Four of these hang the winch under the hub of the cargo craft; 240 a year. Each stands upright between a rubber mount below and a hub plate above. The mount's top face has an M8 thread 14 mm deep. The plate's underside is 106.5 mm above that face, with a 12.3 mm hole over the post; an M8 screw comes down through it and reaches 14 mm below the plate.

With 120 kg on the line, swinging 20° off plumb, one post sees up to about 0.9 kN of pull and 100 N sideways at its lower end. Fitters must be able to hold it with a spanner while they tighten the joints. It is out in the rain, and its mass flies with the craft.

Pull is no problem; bending from the 100 N at the lower end sizes the piece. It grows toward the plate, so the upper half stays at 16 mm diameter. That also gives a shoulder round the 12.3 mm hole. There 10.7 N m on the tapped section makes about 28 MPa.

Lower down, the post necks to 11 mm between 14 and 50 mm. At the neck's top the bending is 5 N m, or 38 MPa, plus about 10 MPa of pull. That is little for 7075, and each post loses about 12 g. Cones lead into the neck so that there is no sharp step.

The lower end has an M8 spigot 13 mm long, 1 mm short of the mount's thread, so the shoulder seats first. The top is tapped 20 mm deep for 14 mm of screw. Two flats at the foot, 13 mm across, take a spanner. It is round work from bar: turned, then the flats milled, and anodised.

The part in build123d (millimetres):

```python
"""Post."""

from build123d import *

ARM_Z = 1134
HUB_GAP, PLATE_T = 100, 3
HALF_GAP = HUB_GAP / 2
FLOOR_Z = ARM_Z - HALF_GAP
DRUM_Z = 840
CASE_TOP = 103
WINCH_LID_T = 1.5
POST_D = 16
MOUNT_H = 30
POST_L = FLOOR_Z - PLATE_T - DRUM_Z - CASE_TOP - WINCH_LID_T - MOUNT_H
POST_NECK = [(POST_D / 2, 9), (5.5, 14), (5.5, 50), (POST_D / 2, 55)]
POST, POST_TAP, POST_FLATS = [(0, -13), (3, -13), (4, -12), (4, -2.5), (3.1, -2.5), (3.1, 0), (POST_D / 2, 0), *POST_NECK, (POST_D / 2, POST_L), (0, POST_L)], 20, (13, 14)
DOWN = (Align.CENTER, Align.CENTER, Align.MAX)
CUT = Mode.SUBTRACT


def outline(corners):
    """A face through corners (x, y), rounded where a radius follows."""
    with BuildSketch(mode=Mode.PRIVATE) as sketch:
        Polygon(*[c[:2] for c in corners], align=None)
        for x, y, *radius in corners:
            if radius:
                fillet(sketch.vertices().sort_by_distance((x, y, 0))[0], radius[0])
    return sketch.sketch


def drill(places, d, depth, lead_in=0):
    """Holes in the part that is being built."""
    with Locations(*places):
        Cylinder(d / 2, depth, align=DOWN, mode=CUT)
        if lead_in:
            Cone(d / 2, d / 2 + lead_in, lead_in, align=DOWN, mode=CUT)


def spanner_flats(across, start, end):
    """Two flats, across y, between two stations along z, on the round part that is being built."""
    with Locations(*[(0, e * across, (start + end) / 2) for e in (-1, 1)]):
        Box(2 * across, across, abs(end - start), mode=CUT)


def turned(profile):
    """The profile (r, z) revolved about z, in the part that is being built."""
    revolve(Plane.XZ * outline(profile), Axis.Z)


with BuildPart() as post:
    turned(POST)
    drill([(0, 0, POST_L)], 8, POST_TAP)
    spanner_flats(POST_FLATS[0], 0, POST_FLATS[1])

result = post.part
```
